- Carries the output shaft (anvil) of an air impact wrench where it leaves the aluminium housing.
- Datum: the housing's inner shoulder, z = 0, positive to the rear.
- Housing: bore 19.00 mm from z = -11 to 0, then a recess 30 mm wide at its floor and wider behind. The recess can be reached from the rear only.
- An oil seal fills the bore from z = -11 to -8.
- Anvil: ground shaft, 12.95 mm. Its 17.4 mm shoulder stands at z = 5.1 and mustn't move further forward than that by more than 0.1 mm.
- A turning hammer cage has its front face at z = 5.2, with a 17.5 mm bore.
- A loose 5.95 mm pin in that cage, 14 mm off the axis, also ends at z = 5.2 and must not slide forward.
- Load: about 1 kN radially at each blow. Speed: up to about 10,000 rpm, in oil.
- 8,000 a year.

The shaft needs a plain bearing that stands knocks and fits between a 13 mm shaft and a 19 mm bore. Phosphor bronze does this in oil. At 1 kN the pressure is only 1,000 / (13 × 12.4) = 6 MPa.

The body is 19.04 mm across, a 0.04 mm press fit, with a 1 mm taper in front to start it. It is 8 mm long and ends at the seal. The bore is turned to 13.00 mm, 0.05 mm over the shaft. Pressing the body in closes it there by 0.01 to 0.02 mm, which leaves the shaft about 0.03 mm, still enough for a film of oil.

A flange 5 mm thick sits on the housing's shoulder, so the bushing can't be driven out forward. Its rear face at z = 5 stops the anvil's shoulder after 0.1 mm. At 26 mm across it also overlaps the loose pin by 2 mm and keeps it in. A 0.6 mm chamfer at the rear of the bore clears the corner of the anvil's shoulder.

It is turned from bar, with outside and bore cut in one chucking so that they run true to each other.

The part in FreeCAD (millimetres):

```python
"""Bushing."""

import FreeCAD as App
import Part
from FreeCAD import Vector

BUSH_D = 19
SHANK_D = 13
BUSH_L, BUSH_FLANGE_D, BUSH_FLANGE_T = 8, 26, 5
BUSHING = [(SHANK_D / 2, -BUSH_L), (BUSH_D / 2 - 0.3, -BUSH_L), (BUSH_D / 2 + 0.02, 1 - BUSH_L), (BUSH_D / 2 + 0.02, 0), (BUSH_FLANGE_D / 2, 0),
           (BUSH_FLANGE_D / 2, BUSH_FLANGE_T), (SHANK_D / 2 + 0.6, BUSH_FLANGE_T), (SHANK_D / 2, BUSH_FLANGE_T - 0.6)]

profile = Part.makePolygon([Vector(r, 0, z) for r, z in BUSHING + BUSHING[:1]])
result = Part.Face(profile).revolve(Vector(0, 0, 0), Vector(0, 0, 1), 360)
Part.show(result)
```
